Water tank and visible upper body of a floor robot, 500 a year. x from the middle, y rearward from 82 mm ahead of the wheel axle, z from the tank's underside.

- Holds 21 l of mild cleaner.
- A 24 kg waste tank drops in from above: x ±150, y −170 to 155, z 10 to 317. While it is empty, the clean water lifts it with over 100 N; fittings screwed through the 40 mm ports hold it down.
- Floor ports: 40 mm at (−80, −5), (0, 105), (110, 105); 16 mm at (80, 176), (−60, 205).
- Rear port: 16 mm, x 140, z 18. Upright filler: 48 mm, y 310, z 306.
- Display recess in front: x ±145 at the foot and ±135.5 at the top, up to z 294, back at y −196.
- Cable ways, 25 mm pipes welded in: (40, 210) right through; (60, −216) from the top into the recess.
- M5 threads, none may leak: recess x ±116, z 48 and 176; rear x ±80, z 30; top (±105, −212 and −184), (±148, 198 and 236); hose clips x −150, z 270 and x 140, z 290.
- Room: 500 × 660 × 370 mm.

A hollow body this large, with a deep recess, at 500 a year points to rotomoulding: the mould is cheap and needs no core. HDPE stands the cleaner and can be welded. The wall is 5 mm and outside edges are rounded 8 mm, so that the melt fills them.

The top is moulded closed. An opening of 303 × 328 mm is then routed, which leaves 1.5 mm round the waste tank for a seal. The water stands round and under that tank, so the weight stays central. The filler gets its own pocket behind the raised rear, where a can reaches it.

Leaks decide the threads. In the recess, over the electrics, pins in the mould leave four blind pockets 11 mm deep, and the melt closes behind them. The other twelve places are 14 mm holes for closed bosses that are welded in. Rotomoulded parts shrink unevenly, so ports and boss holes are drilled in a jig after moulding.

CAD program (FreeCAD, mm):

```python
"""Clean tank. Here z counts from the ground under the robot, and the tank's underside is at 410. The upper shell is the clean water tank; the waste tank nests in it. Every thread in it is blind, and none has a seal: over the electrics
the wall runs unbroken behind the inserts, and elsewhere closed bosses are welded in."""

import math
import FreeCAD as App
import Part
from FreeCAD import Vector

SIDES = (1, -1)
X, Y, Z = Vector(1, 0, 0), Vector(0, 1, 0), Vector(0, 0, 1)
TOP_VIEW = App.Placement()
SIDE_VIEW = App.Placement(Vector(), App.Rotation(Y, Z, X, "ZXY"))  # sketches in (y, z) and (x, z); the front view's normal is -y
FRONT_VIEW = App.Placement(Vector(), App.Rotation(X, Z, -Y, "ZXY"))
THIN = 2
COAT_ROOM = 0.1  # for the powder coat of the sheet that is screwed to the rear
DRAFT = 0.0175  # 1 degree
WELD_BOSS, INSERT = (14, 14, 11), (6, 10, 11)  # blind M5 threads of the tank: diameter, length, and depth of the thread or pocket
TANK_Z = 410
TANK_TOP = 727
HUMP_TOP = 748
TANK_WALL, TANK_EDGE = 5, 8
TANK_MIDDLE = [(-256, -20, 0), (259, -20, 0), (216, 317, 45), (-255, 317, 16)], 153, 144  # side profile above TANK_Z, its x at foot and top
TANK_FLANK = [(-244.5, -20, 0), (259, -20, 0), (216, 301, 45), (-196, 285, 48)], 224, 199
TANK_APEX, TANK_CREASES = (209, -15, 545), [(210.5, -245, 435), (210.5, 252, 435), (187.5, 0, 712)]
HUMP = [(171, 176, HUMP_TOP), (176, 253, HUMP_TOP), (176, 140, 700), (173, 217, 586), (173, 140, 586)]
BAY_HALF, BAY_TOP, BAY_BACK = (145, 135.5), 704, -196
WASTE_HALF = 150
WASTE_Y = (-170, 155)
WASTE_CORNER = 24
AIR_AT = (-80, -5)
SUCTION_AT = (0, 105)
DRAIN_AT = (110, 105)
PORT_D = 40
CONDUITS, CONDUIT_D = [((60, -216), 701, 733), ((40, 210), 404, 754)], 25
OUTLET_AT = (80, 176)
LEVEL_AT = (-60, 205)
SIGHT_AT = (140, 428)
FILLER_Y, FILLER_Z, FILLER_D = 310, 716, 48  # upright behind the raised rear, above the level of 21 l
FILL_POCKET = [(46, 226, FILLER_Z), (42, 346, FILLER_Z), (42, 346, 690), (46, 212, 604)]
DRAIN_CLIP = (-150, 680)
SIGHT_CLIP = (SIGHT_AT[0], 700)
FACE_Y = -256
VISOR_BOLTS = [(105, -212), (105, -184)]
BRIDGE_BOLTS = [(148, 198), (148, 236)]


def raised(plane, by):
    """A plane moved along its normal."""
    return plane * App.Placement(Vector(0, 0, by), App.Rotation())


def outline(corners, plane=TOP_VIEW):
    """A closed wire through corners (u, v) or (u, v, radius)."""
    points, ends, edges = [Vector(c[0], c[1], 0) for c in corners], [], []
    for i, p in enumerate(points):
        radius = corners[i][2] if len(corners[i]) > 2 else 0
        a, b = (points[i - 1] - p).normalize(), (points[(i + 1) % len(points)] - p).normalize()
        half = math.acos(max(-1, min(1, a.dot(b)))) / 2
        reach = radius / math.tan(half)
        ends.append((p + a * reach, p + (a + b).normalize() * (radius / math.sin(half) - radius) if radius else None, p + b * reach))
    for i, (start, middle, end) in enumerate(ends):
        if middle is not None:
            edges.append(Part.Arc(plane.multVec(start), plane.multVec(middle), plane.multVec(end)).toShape())
        following = ends[(i + 1) % len(ends)][0]
        if (end - following).Length > 1e-6:
            edges.append(Part.LineSegment(plane.multVec(end), plane.multVec(following)).toShape())
    return Part.Wire(edges)


def inset(corners, by):
    """An anticlockwise outline moved inward; its arcs keep their centres."""
    out = []
    for i, c in enumerate(corners):
        p, before, after = (Vector(k[0], k[1], 0) for k in (c, corners[i - 1], corners[(i + 1) % len(corners)]))
        a, b = (p - before).normalize(), (after - p).normalize()
        q = p + Vector(-a.y - b.y, a.x + b.x, 0) * (by / (1 + a.dot(b)))
        out.append((q.x, q.y, max(c[2] - math.copysign(1, a.cross(b).z) * by, 0.5) if len(c) > 2 and c[2] else 0))
    return out


def pairs(points):
    """The points and their mirror images across the middle of the robot."""
    return [(side * p[0], *p[1:]) for side in SIDES for p in points]


def rect(u0, u1, v0, v1, radius=0):
    return [(u0, v0, radius), (u1, v0, radius), (u1, v1, radius), (u0, v1, radius)]


def prism(corners, start, end, plane=TOP_VIEW):
    """An outline extruded between two offsets of its plane."""
    return Part.Face(outline(corners, raised(plane, start))).extrude(plane.Rotation.multVec(Z) * (end - start))


def drafted(corners, base, levels, slope, by=0, plane=TOP_VIEW):
    """A drafted extrusion between two levels: the outline holds at the base level and moves in by slope for each mm above it."""
    return Part.makeLoft([outline(inset(corners, by + (z - base) * slope), raised(plane, z)) for z in levels], True, True)


def revolved(profile):
    """A profile of (radius, z) turned about the z axis."""
    return Part.Face(outline(profile, FRONT_VIEW)).revolve(Vector(0, 0, 0), Z, 360)


def rod(d, start, end):
    """A cylinder along the z axis."""
    return Part.makeCylinder(d / 2, end - start, Vector(0, 0, start))


def behind(shape, point, normal):
    """What is left of a solid behind a plane."""
    block = Part.makeBox(4000, 4000, 2000, Vector(-2000, -2000, 0))
    return shape.cut(block.transformed(App.Placement(point, App.Rotation(Z, normal)).toMatrix())).Solids[0]


def rounded_hull(points, radius, by=0):
    """The faceted body round the points with all edges rounded; by: so far under its surface."""
    points, facets = [Vector(*p) for p in points], {}
    for i, a in enumerate(points):
        for j in range(i):
            for k in range(j):
                normal = (points[j] - a).cross(points[k] - a).normalize()
                heights = [(p - a).dot(normal) for p in points]
                if max(heights) > 1e-6:
                    normal, heights = normal * -1, [-h for h in heights]
                if max(heights) < 1e-6:  # all points lie on one side
                    facets[tuple(n for n, h in enumerate(heights) if h > -1e-6)] = a, normal
    core = Part.makeBox(1000, 1000, 1000, Vector(-500, -500, 0))
    for point, normal in facets.values():
        core = behind(core, point - normal * radius, normal)
    return core.makeOffsetShape(radius - by, 1e-4, inter=True, join=0).Solids[0]


def along(edge, t):
    """The point at a fraction of an edge's length."""
    return edge.valueAt(edge.getParameterByLength(t * edge.Length))


def rim(part, height):
    """The edges that lie wholly at one height."""
    return [e for e in part.Edges if not e.Degenerated and all(abs(along(e, t).z - height) < 0.01 for t in (0.1, 0.4, 0.9))]


def new_edges(first, second, combined):
    """The edges where two fused solids meet."""
    old = Part.Compound([e for e in first.Edges + second.Edges if not e.Degenerated])
    return [e for e in combined.Edges
            if not e.Degenerated and all(old.distToShape(Part.Vertex(along(e, t)))[0] > 0.001 for t in (0.3, 0.6))]


def at(point, way=Z):
    """A place whose z axis points the given way."""
    return App.Placement(Vector(*point), App.Rotation(Z, way))


def placed(shape, place):
    return shape.transformed(place.toMatrix())


def holes(places, d, depth, start=-0.5):
    """Holes that go in along -z of each place."""
    return [placed(rod(d, -depth, -start), place) for place in places]


def flip(v, side):
    return Vector(side * v[0], v[1], v[2])


PORTS = [AIR_AT, SUCTION_AT, DRAIN_AT]
TANK_WASHERS = [at((x, BAY_BACK - THIN, z), -Y) for x, z in pairs([(116, 458), (116, 586)])]
TANK_LUG = 440


def tank_rear(z):
    """A place on the tank's rear wall."""
    (y0, z0, _), (y1, z1, _) = TANK_MIDDLE[0][1:3]
    return Vector(0, y0 + (y1 - y0) * (z - TANK_Z - z0) / (z1 - z0), z), Vector(0, z1 - z0, y0 - y1).normalize()


REAR_TANK_SCREWS = [at(tank_rear(TANK_LUG)[0] + X * x + tank_rear(TANK_LUG)[1] * (THIN + COAT_ROOM), tank_rear(TANK_LUG)[1]) for x in (-80, 80)]


def tank_facet(pair, side):
    """A point and the outward normal of a facet."""
    apex, p, q = (flip(v, side) for v in (TANK_APEX, *(TANK_CREASES[k] for k in pair)))
    return apex, ((p - apex).cross(q - apex) * side).normalize()


HUMP_NORMAL = Vector(0, HUMP[1][2] - HUMP[3][2], HUMP[3][1] - HUMP[1][1]).normalize()
FILLER = at((0, FILLER_Y, FILLER_Z))
SIGHT = at(tank_rear(SIGHT_AT[1])[0] + X * SIGHT_AT[0], tank_rear(SIGHT_AT[1])[1])
HOSE_CLIPS = [at(Vector(x, *HUMP[1][1:]) + Vector(0, HUMP_NORMAL.z, -HUMP_NORMAL.y) * ((HUMP_TOP - z) / HUMP_NORMAL.y), HUMP_NORMAL)
              for x, z in (DRAIN_CLIP, SIGHT_CLIP)]
TANK_INSERTS = [raised(p, -THIN) for p in TANK_WASHERS]
TANK_NUTS = [*(raised(p, -THIN - COAT_ROOM) for p in REAR_TANK_SCREWS),
             *(at((x, y, TANK_TOP)) for x, y in pairs(VISOR_BOLTS)), *(at((x, y, HUMP_TOP)) for x, y in pairs(BRIDGE_BOLTS)), *HOSE_CLIPS]
TANK_SKIN_STEPS = (([(1.05, 0, 0), (-1, 0, 0), (-0.9, -0.95, -1.1), (1, -1, -0.9)], 0.05, -0.45),  # how the profiles' sizes change for each mm of wall
                   ([(1, 0, 0), (-1.05, 0, 0), (-0.9, -1.1, -1), (1.35, -1.15, -0.1)], 0, 0))


def tank_shell(by=0):
    """The tapered shell: twisted cheeks between two side profiles, and three flat facets on each flank."""
    def profile(sizes, steps, side):
        corners = [[c + d * by for c, d in zip(*pair)] for pair in zip(sizes[0], steps[0])]
        foot, top = (x + d * by for x, d in zip(sizes[1:], steps[1:]))
        slope = Vector(side * (top - foot), 0, TANK_TOP - TANK_Z).normalize()
        return outline(corners, App.Placement(Vector(side * foot, 0, TANK_Z), App.Rotation(Y, slope, Y.cross(slope), "ZXY")))

    def is_cheek(face):
        u0, u1, v0, v1 = face.ParameterRange
        centre = face.CenterOfMass
        return abs(face.normalAt((u0 + u1) / 2, (v0 + v1) / 2).x) < 0.95 and abs(centre.x) > 150 and centre.z > TANK_Z + by + 1

    middle, flank = zip((TANK_MIDDLE, TANK_FLANK), TANK_SKIN_STEPS)
    form = Part.makeLoft([profile(*flank, -1), profile(*middle, -1), profile(*middle, 1), profile(*flank, 1)], True, True)
    for side in SIDES:
        for pair in ((0, 1), (2, 0), (1, 2)):
            apex, normal = tank_facet(pair, side)
            form = behind(form, apex - normal * by, normal)
    form = behind(form, Vector(0, 0, TANK_Z + by), -Z)
    cheeks = [f for f in form.Faces if is_cheek(f)]
    form = form.makeFillet(TANK_EDGE - by, [e for f in cheeks for e in f.Edges if min(abs(v.X) for v in e.Vertexes) > 175 - by]).Solids[0]
    return form.makeFillet(TANK_EDGE - 0.5 - by, rim(form, TANK_Z + by)).Solids[0]


def face_bay(by=0):
    """The recess behind the face, open at the bottom. Its mouth is rounded"""
    plan = [(-BAY_HALF[0] - 2, TANK_Z - 60), (BAY_HALF[0] + 2, TANK_Z - 60), (BAY_HALF[1], BAY_TOP, 15), (-BAY_HALF[1], BAY_TOP, 15)]
    bay = drafted(plan, -FACE_Y, (-BAY_BACK - by, 30 - FACE_Y), -DRAFT, -by, FRONT_VIEW)
    bay = bay.makeFillet(4 + by, [e for e in bay.Edges if abs(e.CenterOfMass.y - BAY_BACK - by) < 0.01 and e.CenterOfMass.z > TANK_Z]).Solids[0]
    (foot, *_), *_, (top, *_) = TANK_MIDDLE[0]
    edge = inset([(foot - 0.1, TANK_Z - 0.1, TANK_EDGE + 0.5), (0, TANK_Z - 0.1), (0, TANK_TOP), (top - 0.1, TANK_TOP)], by)
    outside = prism([(-320, 300), (-150, 300), (-150, edge[0][1]), edge[0], edge[3], (-320, edge[3][1])], -200, 200, SIDE_VIEW)
    mouth = bay.fuse(outside).removeSplitter().Solids[0]
    return mouth.makeFillet(TANK_EDGE - by, new_edges(bay, outside, mouth)).Solids[0]


def tank_form(by=0):
    shell, hump, pocket = tank_shell(by), rounded_hull(pairs(HUMP), TANK_EDGE, by), rounded_hull(pairs(FILL_POCKET), TANK_EDGE, by)
    body = shell.fuse(hump).removeSplitter().Solids[0]
    if by:  # inside, the melt rounds the corners beside the hump
        body = body.makeFillet(by, [e for e in new_edges(shell, hump, body) if abs(along(e, 0.5).x) > 160]).Solids[0]
    form = body.fuse(pocket).removeSplitter().Solids[0]
    form = form.makeFillet(TANK_EDGE + by, new_edges(body, pocket, form)).Solids[0]
    return form.cut(face_bay(by)).removeSplitter().Solids[0]


NEST = rect(-WASTE_HALF - 1.5, WASTE_HALF + 1.5, WASTE_Y[0] - 1.5, WASTE_Y[1] + 1.5, WASTE_CORNER + 1.5)


def tank_bores():
    """Places, diameters and depths of what is drilled in the clean tank."""
    floor = lambda p: at((*p, TANK_Z), -Z)
    return [([floor(p) for p in PORTS], PORT_D, 8), ([floor(OUTLET_AT), floor(LEVEL_AT), SIGHT], 16, 8), ([FILLER], FILLER_D, 8), (TANK_NUTS, WELD_BOSS[0], 8),
            ([floor(CONDUITS[1][0]), at((*CONDUITS[1][0], HUMP_TOP))], CONDUIT_D, 8), ([at((*CONDUITS[0][0], TANK_TOP))], CONDUIT_D, 28)]


def insert_pockets():
    """The blind pockets that pins of the mould leave in the face bay."""
    return [placed(rod(INSERT[0], -INSERT[2], 0.5), p) for p in TANK_INSERTS]


def insert_bosses():
    """What the melt builds over those pins."""
    r, top = INSERT[0] / 2 + TANK_WALL, -INSERT[2] - TANK_WALL
    boss = revolved([(0, top), (r, top, TANK_WALL), (r, -TANK_WALL, 4), (r + 5, -TANK_WALL), (r + 5, -1), (0, -1)])
    return [placed(boss, p) for p in TANK_INSERTS]


part = tank_form()
part = part.cut([tank_form(TANK_WALL), prism(NEST, TANK_TOP - 13, HUMP_TOP + 1)])
part = part.fuse(insert_bosses()).removeSplitter()
part = part.cut(insert_pockets())
for places, d, depth in tank_bores():
    part = part.cut(holes(places, d, depth, -2))

result = part
Part.show(result)
```
